- Turned by a key lock, this part holds a server door shut and stops it being lifted off its hinges.
- Datum: the lock's axis, horizontal and parallel to the chassis front, 10 mm ahead of it.
- The lock's tail is 5.5 mm round with flats 4.2 apart and stands 1.3 mm out of its shoulder. An M3 screw with a 7.6 mm washer head goes into its end.
- The chassis slot runs from axis height to 18 mm below. Its upper edge is 1.5 mm thick, so the back of that edge is 11.5 mm from the axis.
- Quarter turn: unlocked, the part hangs down and stays ahead of the chassis front; locked, it points into the slot.
- Keep within 20 mm of the axis while turning.
- Pull on the locked door: 105 N at the slot edge. The door may lift 3 mm at most.
- Indoors, dry. 40,000 a year.

A flat hook is enough, so it is blanked from 1.5 mm DC01 steel, with the drive hole pierced in the same stroke, then zinc-plated. At 1.5 mm it is thicker than the 1.3 mm tail, so the screw clamps it.

The hook opens upward. Its holding face is 12 mm from the axis, 0.5 mm behind the slot edge, and the nose rises 5 mm above the axis with a lead-in. The pull therefore runs almost through the axis and hardly turns the lock. The throat lies 1.5 mm below the axis, so the door lifts no more than that.

The web under the throat is 7 mm deep. With the load up to 7.5 mm from its middle, it sees 105 x 7.5 / 12.25 + 105 / 10.5 = 74 MPa, against a yield of at least 140. Unlocked, the part reaches 5.2 mm toward the chassis, well short of the 10 mm there. The drive hole has 0.1 mm of play a side.

CAD program (CadQuery, mm):

```python
"""Hook cam."""

import cadquery as cq

PLAY = 0.1
SHEET = 1.5
PUNCH_R = 0.8
TAIL_D = 5.5
TAIL_FLATS = 4.2
CAM_R, CAM_REACH, CAM_GRIP, CAM_NOSE, CAM_THROAT, CAM_BACK = 5.2, 17, 12, 5, 1.5, 8.5  # the hook pulls in line with the axis and opens upward, so that it stops a lift off the hinges
CAM = [(CAM_REACH, -CAM_BACK, 4), (CAM_REACH, -CAM_THROAT, 10), (CAM_REACH - 1, CAM_NOSE, 1), (CAM_GRIP + 1, CAM_NOSE, PUNCH_R), (CAM_GRIP, CAM_NOSE - 2.5, 2),
       (CAM_GRIP, -CAM_THROAT, 1), (CAM_R, -CAM_THROAT, 2), (CAM_R, CAM_R, 4), (-CAM_R, CAM_R, 5), (-CAM_R, -CAM_BACK, 8)]  # x, y, radius; the nose has a lead-in


def flatted(d, flats, length, grow=0):
    """A round section with two flats, which carries torque."""
    bar = cq.Workplane("XY").circle(d / 2 + grow).extrude(length)
    return bar.intersect(cq.Workplane("XY").rect(flats + 2 * grow, 2 * d).extrude(length))


cam = cq.Workplane("XY").polyline([(x, y) for x, y, r in CAM]).close().extrude(SHEET)
for x, y, r in CAM:
    cam = cam.edges(cq.selectors.NearestToPointSelector((x, y, SHEET / 2))).fillet(r)
cam = cam.cut(flatted(TAIL_D, TAIL_FLATS, SHEET, PLAY))

result = cam
```
